A basin mixer is clamped from below by a single M8 stud. We need the plate that spreads the stud's pull on the underside of the ceramic, over a rubber cushion of the same outline. 4,000 a year.

Datum: the tap's axis, seen from above. The hole in the ceramic is 35 wide, up to 37. The stud is 10.5 behind the axis, and its nut has a flange 18 across. Two hoses, 11 thick, hang through the hole 7.6 to each side and 4.4 in front. They are already connected when the plate goes on, and have bigger nuts at their lower ends. The basin's overflow duct comes down 25 in front of the axis.

A hard push on the lever can pull the stud with 1.7 kN. It's damp under there, and nobody sees it.

Because the hoses hang there first, the plate can't be a closed ring. It is a horseshoe, open to the front: a 30 wide slot passes round both hoses while a 9 mm hole goes up the stud. The slot ends 2 behind the axis, 0.9 clear of the hoses.

The outside is 48 across, so it rests on at least 5 of ceramic beside even a 37 hole when centred. The arms are 9 wide and end 19 in front, 6 short of the duct.

I laser-cut it from 4 mm S355 and zinc-plate it against the damp. The narrowest web, between slot and stud hole, is also 4, one thickness, which cuts cleanly. Most of the pull goes straight into the ceramic behind the stud. If the arms take a third, each has about 280 N some 14 beyond the slot's end. On a 9 x 4 section that is about 165 MPa, well under the steel's 355.

The part in CadQuery (millimetres):

```python
"""Horseshoe washer."""

import cadquery as cq

STUD_Y = 10.5
SHOE_D = 48
SHOE_T = 4
SHOE_GAP = 30
SHOE_Y = 2
SHOE_HOLE = 9
SHOE_ARM, SHOE_R = 19, 4
thick = SHOE_T

shoe = (
    cq.Workplane("XY")
    .moveTo(-SHOE_D / 2, -SHOE_ARM)
    .lineTo(-SHOE_D / 2, 0)
    .threePointArc((0, SHOE_D / 2), (SHOE_D / 2, 0))
    .lineTo(SHOE_D / 2, -SHOE_ARM)
    .lineTo(SHOE_GAP / 2, -SHOE_ARM)
    .lineTo(SHOE_GAP / 2, SHOE_Y)
    .lineTo(-SHOE_GAP / 2, SHOE_Y)
    .lineTo(-SHOE_GAP / 2, -SHOE_ARM)
    .close()
    .extrude(thick)
)

# inner corners of the gap, then the ends of the arms
shoe = shoe.edges("|Z").edges(">Y").fillet(SHOE_R)
shoe = shoe.edges("|Z").edges("<Y").fillet(SHOE_R)

result = (
    shoe.faces(">Z")
    .workplane(origin=(0, STUD_Y, 0))
    .hole(SHOE_HOLE)
)
```
